- What it does: leads a robot's harness through a joint, turning with the output, and takes the output's angle to an encoder at the rear.
- Datum: its seat in the output ring, z rearward, mm.
- Output ring: 27 recess in front of the seat, 17 bore behind it to z 12.35. M2.5 threads on a 22.4 circle of 14 places, at all but 3, 6, 10 and 13 (first is 0). Grease must not pass forward.
- A limb's spigot fills the recess down to z -4.
- The harness plug is 11.5 over its corners.
- A rotor with a 17.2 bore spins round it at 3,000 rpm, from z 32.5 to 46.
- Seal track: wear sleeve, bore 15.96, wall 0.28, 8 wide, from z 46.5.
- Encoder carrier: 15.01 bore and M15 x 0.5 thread, clamped on a shim against a shoulder at z 57.5; room to z 68.
- Load: seal drag and 3 N m of tightening. 1,500 a year.

Only drag and the tightening torque load this piece, so 6061 is enough. The bar is drilled and reamed to 12 mm while it is stiff, then turned and threaded against the tailstock. The whole piece is 69.1 mm long and clear anodised.

The flange is 1.8 mm thick. M2.5 screw heads 1.85 mm high then end at z -3.65, short of the spigot. Three screws hold it. The other seven places have open holes, six of them with a small ledge. A 16.98 mm collar with an O-ring groove closes the bore to grease.

Behind the collar the tube is 16.4 mm outside and clears the rotor by 0.4 mm. It steps down to 16 mm for the sleeve, which presses on by 0.04 mm and stops on the step, then to 15 mm for the carrier. The sleeve therefore passes the thread freely. The mouth is rounded to 1 mm for the harness.

CAD program (CadQuery, mm):

```python
"""Hub. The hub with its centre tube, which guides the robot's cables and takes the output's angle to the rear encoder.
The piece is drawn with z = 0 on the flange's front face, 1.8 in front of the brief's datum, and +z rearward.
HUB_SEAT and the Z_ stations count from the output ring's front face, 7 in front of that datum."""

import math
import cadquery as cq

BORE = 12
EDGE, LEAD = 0.3, 0.5  # broken edges, lead-in chamfers
FIT = 0.02  # play of the collar in its bore
M25 = 2.5
CLEAR = {M25: 2.9}
GLAND_W = 1.3
GLAND_DEPTH = 0.8
HUB_PCD, HUB_PLACES = 22.4, 14
HUB_SCREW_ANGLES, HUB_OPEN_ANGLES, HUB_LEDGE_ANGLES = (
    [360 * k / HUB_PLACES for k in places] for places in ((0, 1, 12), (2,), (4, 5, 7, 8, 9, 11)))
HUB_D, MOUTH_R = 26.8, 1
LEDGE_D, LEDGE_CORNER = 24, 0.8  # six of the spare holes keep a ledge on their outer side
HUB_SEAT = 7
HUB_T = 1.8
LEDGE_T = 0.6
COLLAR_D, COLLAR_L, COLLAR_GLAND = 17, 8, 4
TUBE_D = 16.4
SLEEVE_D = 16
TUBE_END_D = 15
SLEEVE_W = 8
SLEEVE_GRIP = 0.04
Z_HUB = HUB_SEAT - HUB_T
Z_INNER_SEAL = 54
Z_SLEEVE = Z_INNER_SEAL - 0.5
Z_TUBE_STEP, Z_TUBE_END = 64.5, 74.3


def polar(d, angle):
    return d / 2 * math.cos(math.radians(angle)), d / 2 * math.sin(math.radians(angle))


def circle_of(d, angles):
    return [polar(d, a) for a in angles]


def chamfered(corners):
    """The points (diameter, z) of a turned outline; a third number chamfers that corner."""
    points = []
    for before, (d, z, *size), after in zip(corners[-1:] + corners, corners, corners[1:] + corners[:1]):
        for other in (before, after) if size else ():
            share = size[0] / math.hypot((other[0] - d) / 2, other[1] - z)
            points.append((d + (other[0] - d) * share, z + (other[1] - z) * share))
        if not size:
            points.append((d, z))
    return points


SLEEVE_STOP, TUBE_STEP, HUB_L = (z - Z_HUB for z in (Z_SLEEVE, Z_TUBE_STEP, Z_TUBE_END))
COLLAR_END = HUB_T + COLLAR_L
HUB_SECTION = [
    (BORE, 0), (HUB_D, 0, 0.1), (HUB_D, HUB_T, EDGE), (COLLAR_D - FIT, HUB_T), (COLLAR_D - FIT, COLLAR_END - 1), (TUBE_D, COLLAR_END),
    (TUBE_D, SLEEVE_STOP), (SLEEVE_D, SLEEVE_STOP), (SLEEVE_D, SLEEVE_STOP + SLEEVE_W + 1), (SLEEVE_D - 2 * SLEEVE_GRIP, TUBE_STEP),
    (TUBE_END_D, TUBE_STEP), (TUBE_END_D, HUB_L, EDGE), (BORE, HUB_L, LEAD)]


def ledge_window():
    """What stays open of a spare hole beside its ledge, at 3 o'clock."""
    return (
        cq.Workplane("XY")
        .moveTo(HUB_PCD / 2, 0)
        .circle(CLEAR[M25] / 2 - 0.05)
        .extrude(HUB_T)
        .intersect(cq.Workplane("XY").circle(LEDGE_D / 2).extrude(HUB_T), clean=True)
        .edges("|Z and (>Y or <Y)")
        .fillet(LEDGE_CORNER)  # the cutter's radius
    )


hub = (
    cq.Workplane("XZ")
    .polyline([(d / 2, z) for d, z in chamfered(HUB_SECTION)])
    .close()
    .revolve(360, (0, 0, 0), (0, 1, 0))
    .faces("<Z")
    .edges(cq.selectors.RadiusNthSelector(0))
    .fillet(MOUTH_R)
)
gland = (
    cq.Workplane("XY", origin=(0, 0, HUB_T + COLLAR_GLAND))
    .circle(COLLAR_D / 2)
    .circle(COLLAR_D / 2 - GLAND_DEPTH)
    .extrude(GLAND_W)
)
through_holes = (
    cq.Workplane("XY")
    .pushPoints(circle_of(HUB_PCD, HUB_SCREW_ANGLES + HUB_OPEN_ANGLES))
    .circle(CLEAR[M25] / 2)
    .extrude(HUB_T)
)
ledge_holes = (
    cq.Workplane("XY")
    .pushPoints(circle_of(HUB_PCD, HUB_LEDGE_ANGLES))
    .circle(CLEAR[M25] / 2)
    .extrude(HUB_T - LEDGE_T)
)
hub = hub.cut(gland).cut(through_holes).cut(ledge_holes)

window = ledge_window()
for angle in HUB_LEDGE_ANGLES:
    hub = hub.cut(window.rotate((0, 0, 0), (0, 0, 1), angle))

result = hub
```
